- Joins an upright control card to the main board of a power supply, electrically and as its only support.
- Card: 1.6 mm thick, 35.5 mm long, standing on the board. Its row of holes is 4 mm above the board.
- Main board: 1.6 mm thick. Its row of holes is 2.4 mm from the card's near face.
- 16 conductors: 14 at low voltage, and a pair that swings up to 390 V. Between that pair and the rest, 2.5 mm must stay clear on the boards.
- Both rows are soldered; hole spacing along the rows follows this part.
- It may not be longer than the card.
- 50,000 a year.

This is a standard thing to buy: a right-angle pin header, brass pins in a plastic bar. The work lies in choosing pitch and pin count.

At 2.0 mm pitch neighbouring 0.6 mm pins are only 1.4 mm apart, too close for the 390 V pair. So the header has 17 ways with one pin left out beside that pair. Pins there are 4 mm apart, centre to centre, which keeps 2.5 mm clear with pads up to 1.5 mm wide.

The bar is 34 mm long and fits the card's 35.5 mm. At 2.54 mm pitch, 17 ways would take 43 mm.

The pins stand 0.8 mm out below the main board and 1 mm out behind the card, enough for solder on both. Sixteen joints in a row hold the card upright.

The model, in CadQuery:

```python
"""Card header."""

import cadquery as cq

BOARD_T = 1.6
CARD_X = 15
CARD_PIN_Z = 4
HEADER_X = 19
HEADER_Y = [(i - 8) * 2 for i in range(17) if i != 14]  # one pin is left out beside the high-side pair
LEAD_OUT = 0.8
LEADS = {  # soldered pieces: lead diameter, and the leads' places in the order of their numbers
    "Card header": (0.6, [(0, y) for y in HEADER_Y]),
}


def leads(name, top=1):
    d, places = LEADS[name]
    return (
        cq.Workplane("XY", origin=(0, 0, top))
        .pushPoints(places)
        .circle(d / 2)
        .extrude(-(top + BOARD_T + LEAD_OUT))
    )


pins = (
    cq.Workplane("YZ")
    .pushPoints([(y, CARD_PIN_Z) for y in HEADER_Y])
    .circle(LEADS["Card header"][0] / 2 - 0.03)
    .extrude(-(HEADER_X - CARD_X + 1))
)

header = (
    cq.Workplane("XY")
    .box(2, HEADER_Y[-1] - HEADER_Y[0] + 2, 2, centered=(True, True, False))
    .union(leads("Card header", CARD_PIN_Z + 0.5))
    .union(pins)
)

result = header
```
